A clear splash shield can be hung on the sides of an instrument's tower. Each of its two side plates rests on two of these parts, one above the other.
- The side plates are 2 mm thick with 11.5 mm holes, and must hang 3 mm off the tower's wall.
- The wall has an M4 thread at each place. The lower part is held by a button-head screw, 7.6 mm across. The upper one is held by a knurled nut, 17 mm across, with an M4 stud; the user takes it off to remove the shield.
- The shield must go on and off without loosening the lower screws, and tightening the nut must not crack it.
- The shield weighs little; count on 10 N for each part.
- Splashes of acid and water.
- 2,400 a year.

Two steps on one axis make this a bar-lathe part. It is turned from rigid PVC bar, which stands the splashes and won't scratch the paint or the clear plate. Acetal won't scratch either, but strong acids attack it. A flange of 18 mm, 3 mm thick, holds the plate off the wall. A neck of 11 mm carries it and leaves 0.5 mm in the hole, so the shield slips on easily.

The neck is 2.5 mm long, against a plate of 2. The nut therefore stops on the neck and never squeezes the plate, which keeps 0.5 mm of play. The lower screw's head is smaller than the neck, so the plate passes over it; the upper nut alone retains the shield.

The bore is 4.2 mm, close enough on an M4 screw to keep the boss central. Under 10 N the neck is hardly stressed. One shape serves all four places. At the upper two, though, nothing would hold a loose boss once the nut and its stud are out, and it would drop as the shield comes off. There the flange is glued to the wall with epoxy, after its face and the paint under it are roughened. The glue goes on as a thin ring near the flange's rim, which keeps bore and thread clear, and an M4 screw centres the boss until it has set.

CAD program (CadQuery, mm):

```python
"""Shield boss, turned from rigid PVC; the upper two are glued to the wall by the face at z = 0."""

import cadquery as cq

SHIELD_BOSS = (18, 3, 11, 5.5)

flange, thick, neck, height = SHIELD_BOSS
boss = (
    cq.Workplane("XZ")
    .polyline([
        (2.1, 0),
        (flange / 2, 0),
        (flange / 2, thick - 0.5),
        (flange / 2 - 0.5, thick),
        (neck / 2, thick),
        (neck / 2, height),
        (2.1, height),
    ])
    .close()
    .revolve(360, (0, 0, 0), (0, 1, 0))
)

result = boss
```
